Left half of a 1 m flying wing, glued to its mirror image at the centreline. Datum: nose at the centreline; x outboard, y aft, z up from the underside; mm.

- Battery 105 × 34 × 25, across the centreline at y 99, on a 1 mm plate with a strap beneath.
- Hatch frame 96 × 92, centred at y 179, foot at z 14; electronics below it from z 5.
- Servo seat 15.3 × 39 × 7.8, centred (112.65, 176.5), top z 28.5; servo 12 × 23 down to z 10. Its 2.4 × 7.8 plug must reach the bay.
- Spars: strip 6 high, 2 thick, 510 long, at y 236; rod Ø2 × 540 from (8, 150), swept 28.5°.
- Motor mount: 37 wide, front y 271; bar 204 × 3.5, rear y 276; foot 34 × 2.
- Propeller Ø178 at y 320.
- Hinge line (102, 331) to (495, 485), z 5.
- Fin 1.5 thick, outer face x 500.
- Lift 30 N; mass under 50 g; 150 a year.

The mass limit decides the material. Solid expanded polystyrene of 25 kg/m³ gives 43 g, and it is routed from both sides without a mould.

The underside is flat, so it lies steady on the table and the spars go into plain slits from below. The section is 36 mm thick at the root, enough to sink most of the battery, and 15 mm at the tip. The nose drops from 8 to 3 mm above the underside towards the tip while the tail stays at 5 mm. That twists the tip nose-down, which helps the root to stall first.

Pockets open upward. The battery rests on 10 mm of foam, with a shallow groove for its strap; the electronics have 5 mm beneath them, and 2.9 mm where the swept rod's slit passes below. The hatch frame and servo seat get 0.2 mm all round for glue. A 9 mm tunnel, drilled from the root end, passes the servo plug, whose diagonal is 8.2 mm. The propeller notch reaches x 102, 13 mm beyond the blade tip. A 16 × 5 mm tenon locates the fin.

CAD program (FreeCAD, mm):

```python
"""Left core."""

import math
import FreeCAD as App
import Part
from FreeCAD import Vector

SPAN = 1000
FIN_T = 1.5
TIP_X = SPAN / 2 - FIN_T
NOSE_SWEEP = 36.4
HINGE_SWEEP = 21.4
HINGE_ROOT_Y = 291  # where the hinge line meets the centreline
HINGE_GAP = 2
NOTCH_X, NOTCH_Y = 102, 306  # the propeller's notch
MOTOR_NOTCH_X = 20.5
CORNER_R = 1.6  # inside corners of the plan
NOSE_Z = (8, 3)  # root, tip
CROWN = (30, 11.5)
TAIL_Z = 5
LAND = 14  # the flat ahead of the hinge line, for the tape that hinges the elevon
BACK = [(0, 0), (0, 0.42), (0.12, 1.12), (0.42, 1.4), (0.66, 0.9), (0.85, 0.14), (1, 0)]  # shares of chord and crown
BELLY = [(0, 1), (0, 0.45), (0.025, 0.08), (0.075, 0)]  # shares of chord and nose height
PACK_BAY_W, PACK_BAY_L, PACK_BAY_Y, PACK_BAY_R = 120, 38, 99, 3.5
PACK_FLOOR_Z = 10
STRAP_GROOVE_W, STRAP_GROOVE_H = 30, 1.8  # the strap slides through it
BAY_Y = 179
FRAME_W, FRAME_L, FRAME_R, FRAME_WALL = 96, 92, 5.5, 1
BAY_FLOOR_Z, LEDGE_Z = 5, 14
GLUE_GAP = 0.2
SPAR_L = 510
SPAR_Y = 236
SPAR_SLIT_W, SPAR_SLIT_DEPTH = 2.5, 8.5
ROD_SPAR_L = 540
ROD_SPAR_START = (8, 150)
ROD_SPAR_SWEEP = 28.5
ROD_SLIT_W, ROD_SLIT_DEPTH = 2.5, 2.1
FIREWALL_Y = 276
FIREWALL_T = 5
BAR_L, BAR_T = 204, 3.5
FOOT_L = 34
FOOT_T = 2
SERVO_X, SERVO_Y, LUG_Z = 112, 176.5, 28.5
CASE_W = 12
SEAT_L = 39
SEAT_T = 7.8
SEAT_R = 3.2
SEAT_RAIL = 2
SEAT_PLAY = 0.3
POCKET_W, POCKET_L, POCKET_Z = 14, 36, 9.5
TUNNEL_D, TUNNEL_X, TUNNEL_Y, TUNNEL_Z = 9, 43, 163.5, 14.5  # for the servo's lead and plug
TENON_L, TENON_H = 16, 5  # the core's tip enters the fin
FIN_TAPE_Y = 402  # the tenon's middle


def cos(angle):
    return math.cos(math.radians(angle))


def tan(angle):
    return math.tan(math.radians(angle))


def hinge_y(x):
    return HINGE_ROOT_Y + x * tan(HINGE_SWEEP)


def tail_y(x):
    """The core's rear face, half the hinge gap ahead of the hinge line."""
    return hinge_y(x) - HINGE_GAP / 2 / cos(HINGE_SWEEP)


def aerofoil(x, grow=0):
    """Control points (y, z) of the back and the belly at x, each from the nose aft. With grow, of a skin so thick on them."""
    nose_y = x * tan(NOSE_SWEEP) - grow
    chord = hinge_y(x) - LAND - nose_y
    nose_z, crown = (root + (tip - root) * x / TIP_X for root, tip in (NOSE_Z, CROWN))
    back = [(nose_y + u * chord, nose_z + (TAIL_Z - nose_z) * u + crown * w + grow * (k > 0)) for k, (u, w) in enumerate(BACK)]
    return back, [(nose_y + u * chord, nose_z * w - grow * (k > 0)) for k, (u, w) in enumerate(BELLY)]


PACK_GROOVE_Z = PACK_FLOOR_Z - STRAP_GROOVE_H
SEAT_Z = LUG_Z - SEAT_T
SEAT_W = (POCKET_W + CASE_W) / 2 + SEAT_PLAY + SEAT_RAIL
SEAT_OFFSET = (SEAT_W - POCKET_W) / 2  # of its middle, outboard of the servo's
BAR_SLIT_Y, BAR_SLIT_W = FIREWALL_Y - BAR_T / 2, BAR_T + GLUE_GAP
FIREWALL_FRONT = FIREWALL_Y - FIREWALL_T - GLUE_GAP / 2
FOOT_RECESS = ((0, FIREWALL_Y - FOOT_L / 2 - GLUE_GAP), 2 * MOTOR_NOTCH_X - 1, FOOT_L, CORNER_R)  # middle, width, length, corner


def bezier(points):
    curve = Part.BezierCurve()
    curve.setPoles(points)
    return curve.toShape()


def slot(length, width, depth):
    """A slot along x about the origin, length between its end centres, depth both up and down."""
    a, r = length / 2, width / 2
    wire = Part.Wire([
        Part.LineSegment(Vector(-a, -r, -depth), Vector(a, -r, -depth)).toShape(),
        Part.Arc(Vector(a, -r, -depth), Vector(a + r, 0, -depth), Vector(a, r, -depth)).toShape(),
        Part.LineSegment(Vector(a, r, -depth), Vector(-a, r, -depth)).toShape(),
        Part.Arc(Vector(-a, r, -depth), Vector(-a - r, 0, -depth), Vector(-a, -r, -depth)).toShape(),
    ])
    return Part.Face(wire).extrude(Vector(0, 0, 2 * depth))


def rounded_box(z, height, middle, width, length, corner):
    """A box standing on z, with its upright edges rounded."""
    box = Part.makeBox(width, length, height, Vector(middle[0] - width / 2, middle[1] - length / 2, z))
    upright = [e for e in box.Edges if e.BoundBox.XLength < 0.01 and e.BoundBox.YLength < 0.01]
    return box.makeFillet(corner, upright)


def tail_cut():
    """What the plan loses behind the core: the motor's notch, the propeller's notch and the elevon's place."""
    far = hinge_y(TIP_X) + 20
    points = [(-5, FIREWALL_FRONT), (MOTOR_NOTCH_X, FIREWALL_FRONT), (MOTOR_NOTCH_X, NOTCH_Y), (NOTCH_X, NOTCH_Y), (NOTCH_X, tail_y(NOTCH_X)), (TIP_X + 5, tail_y(TIP_X + 5)), (TIP_X + 5, far), (-5, far)]
    outline = Part.makePolygon([Vector(x, y, -50) for x, y in points + points[:1]])
    cut = Part.Face(outline).extrude(Vector(0, 0, 100))
    corners = [Vector(NOTCH_X, NOTCH_Y, 0), Vector(MOTOR_NOTCH_X, FIREWALL_FRONT, 0)]
    cut = cut.makeFillet(CORNER_R, [e for e in cut.Edges if any(e.CenterOfMass.distanceToPoint(c) < 0.01 for c in corners)])
    return [cut, slot(BAR_L / 2, BAR_SLIT_W, 50).translated(Vector(BAR_L / 4, BAR_SLIT_Y, 0))]


def plan_end(x):
    """A little behind the core."""
    return max(hinge_y(x), NOTCH_Y) + 5


def make_left_core():
    sections = []
    for x in (0, TIP_X):
        back, belly = ([Vector(x, y, z) for y, z in points] for points in aerofoil(x))
        end = plan_end(x)
        rest = Part.makePolygon([back[-1], Vector(x, end, TAIL_Z), Vector(x, end, -5), Vector(x, belly[-1].y, -5), belly[-1]])
        sections.append(Part.Wire([bezier(back)] + rest.Edges + [bezier(belly[::-1])]))
    core = Part.makeLoft(sections, True, True)
    core = core.cut(Part.makeBox(SPAN, SPAN, 20, Vector(-10, -10, -20)))
    for tool in tail_cut():
        core = core.cut(tool)
    # Tenon for the fin
    tenon = Part.makeBox(FIN_T, TENON_L, TENON_H, Vector(TIP_X, FIN_TAPE_Y - TENON_L / 2, 0))
    core = core.fuse(tenon).removeSplitter()
    # Bays and pockets, from above: floor, middle, width, length, corner
    for z, middle, width, length, corner in core_pockets():
        core = core.cut(rounded_box(z, 40, middle, width, length, corner))
    # Tunnel from the bay to the servo's pocket
    core = core.cut(Part.makeCylinder(TUNNEL_D / 2, SERVO_X - TUNNEL_X, Vector(TUNNEL_X, TUNNEL_Y, TUNNEL_Z), Vector(1, 0, 0)))
    # Underside: slits for the spars, recess for the mount's foot
    core = core.cut(slot(SPAR_L + 1, SPAR_SLIT_W, SPAR_SLIT_DEPTH).translated(Vector(0, SPAR_Y, 0)))
    rod_slit = slot(ROD_SPAR_L + 1, ROD_SLIT_W, ROD_SLIT_DEPTH).translated(Vector(ROD_SPAR_L / 2, 0, 0))
    rod_place = App.Placement(Vector(*ROD_SPAR_START, 0), App.Rotation(Vector(0, 0, 1), ROD_SPAR_SWEEP))
    core = core.cut(rod_slit.transformed(rod_place.toMatrix()))
    return core.cut(rounded_box(-FOOT_T, 2 * FOOT_T, *FOOT_RECESS))


def core_pockets():
    inside = -2 * FRAME_WALL
    return [
        (PACK_FLOOR_Z, (0, PACK_BAY_Y), PACK_BAY_W, PACK_BAY_L, PACK_BAY_R),
        (PACK_GROOVE_Z, (0, PACK_BAY_Y), STRAP_GROOVE_W, PACK_BAY_L - GLUE_GAP, PACK_BAY_R),
        (LEDGE_Z, (0, BAY_Y), FRAME_W + 2 * GLUE_GAP, FRAME_L + 2 * GLUE_GAP, FRAME_R + GLUE_GAP),
        (BAY_FLOOR_Z, (0, BAY_Y), FRAME_W + inside, FRAME_L + inside, FRAME_R - FRAME_WALL),
        (SEAT_Z, (SERVO_X + SEAT_OFFSET, SERVO_Y), SEAT_W + 2 * GLUE_GAP, SEAT_L + 2 * GLUE_GAP, SEAT_R + GLUE_GAP),
        (POCKET_Z, (SERVO_X, SERVO_Y), POCKET_W, POCKET_L, SEAT_R),
    ]


result = make_left_core()
Part.show(result)
```
